Front, top and rear of a lift-off hood over a plasma head are this one part, which joins two flat sides, 850 × 313 mm with 40 mm top corners, 297 mm apart. From the middle of the deck it stands on (x along the belt, y rearward), it is held from below by M5 screws at (±130, ±374), frame rails being in the way beyond y = ±390 mm, and clears two hose glands at (±35, -372). On top go a 200 × 620 mm lid centred on (0, -55), with M4 screws at x = ±90 mm and five places 145 mm apart, a 0.4 kg light tower at (-55, 340), with M4 screws on a 48 mm square round its lead, and an exhaust tube of 108 mm outside and 104 mm bore at (72, 325); a 20 mm plug sits in the front at x = 102 mm, 261 mm up, and 60 are needed a year.

I make it as a single strip of 1.5 mm DC01, 297 mm wide, cut by laser and folded, with the two top corners rolled to the sides' 40 mm radius. It is welded to the sides and then powder coated.

The feet fold inward and are 65 mm wide. That brings the screws to y = ±374 mm, 16 mm inside the frame rails, where a key reaches them from below. The front foot is cut back to 20 mm over a width of 220 mm, to pass the hose glands.

The sheet would hold only 1.5 / 0.8 = 1.9 turns of an M5 thread. The screw holes are therefore 6.4 and 5.4 mm, for M5 and M4 clinch nuts.

The lid's opening is 156 × 576 mm, so the lid laps it by 22 mm all round and its screws have metal under them. The exhaust hole is 104 mm, the tube's bore, so the tube stands on the sheet and is welded round its foot.

The model, in CadQuery:

```python
"""Hood wrapper."""

import cadquery as cq

CLINCH_HOLE = {3: 4.2, 4: 5.4, 5: 6.4, 6: 8.7}
FRAME_TOP = 850
SHEET, PLATE = 1.5, 2  # this sheet, and the inner radius of the feet's bends; the deck's sheet and the exhaust tube's wall
DECK_Z = FRAME_TOP + PLATE
HOOD_X, HOOD_Y, HOOD_H, HOOD_R = 150, 425, 313, 40
HOOD_FLANGE = 65
HOOD_SCREW = (130, 374)
HOOD_NOTCH = (220, 45)
LID_W, LID_L, LID_Y, LID_LAP = 200, 620, -55, 22
LID_SCREWS = [(x, LID_Y + k * 145) for x in (-90, 90) for k in range(-2, 3)]
STUB_AT = (72, 325)
STUB_D = 108
PLUG_AT, PLUG_D = (102, 1113), 20  # x, and height above the floor; the model's z = 0 is the deck's top
TOWER_AT = (-55, 340)
TOWER_HOLES = 48
UP = (True, True, False)


foot, r, under = HOOD_Y - HOOD_FLANGE, HOOD_R - SHEET, HOOD_H - SHEET
wide = 2 * (HOOD_X - SHEET)

# The bent sheet: a rounded block, hollowed along x and open between the flanges
inside = (
    cq.Workplane("XY", origin=(0, 0, SHEET))
    .box(wide, 2 * (HOOD_Y - SHEET), HOOD_H - 2 * SHEET, centered=UP)
    .edges("|X and >Z").fillet(r)
    .edges("|X and <Z").fillet(SHEET)
)
hood = (
    cq.Workplane("XY")
    .box(wide, 2 * HOOD_Y, HOOD_H, centered=UP)
    .edges("|X and >Z").fillet(HOOD_R)
    .edges("|X and <Z").fillet(2 * SHEET)
    .cut(inside)
    .cut(cq.Workplane("XY").box(wide, 2 * foot, SHEET, centered=UP))
)

# Lid opening
hood = hood.cut(
    cq.Workplane("XY", origin=(0, LID_Y, under))
    .rect(LID_W - 2 * LID_LAP, LID_L - 2 * LID_LAP)
    .extrude(SHEET)
    .edges("|Z").fillet(8)
)

# Holes in the top
top = cq.Workplane("XY", origin=(0, 0, under))
tower = cq.Workplane("XY", origin=(*TOWER_AT, under))
hood = (
    hood
    .cut(top.pushPoints(LID_SCREWS).circle(CLINCH_HOLE[4] / 2).extrude(SHEET))
    .cut(tower.rarray(TOWER_HOLES, TOWER_HOLES, 2, 2).circle(CLINCH_HOLE[4] / 2).extrude(SHEET))
    .cut(tower.circle(14 / 2).extrude(SHEET))
    .cut(top.pushPoints([STUB_AT]).circle(STUB_D / 2 - PLATE).extrude(SHEET))
)

# Screw holes in the flanges
hood = hood.cut(
    cq.Workplane("XY")
    .rarray(2 * HOOD_SCREW[0], 2 * HOOD_SCREW[1], 2, 2)
    .circle(CLINCH_HOLE[5] / 2)
    .extrude(SHEET)
)

# Notch in the flange
hood = hood.cut(
    cq.Workplane("XY", origin=(0, -foot, 0))
    .rect(HOOD_NOTCH[0], 2 * HOOD_NOTCH[1])
    .extrude(SHEET)
    .edges("|Z").fillet(8)
)

# Plug hole
hood = hood.cut(
    cq.Workplane("XZ", origin=(PLUG_AT[0], -HOOD_Y, PLUG_AT[1] - DECK_Z))
    .circle(PLUG_D / 2)
    .extrude(-SHEET)
)

result = hood
```
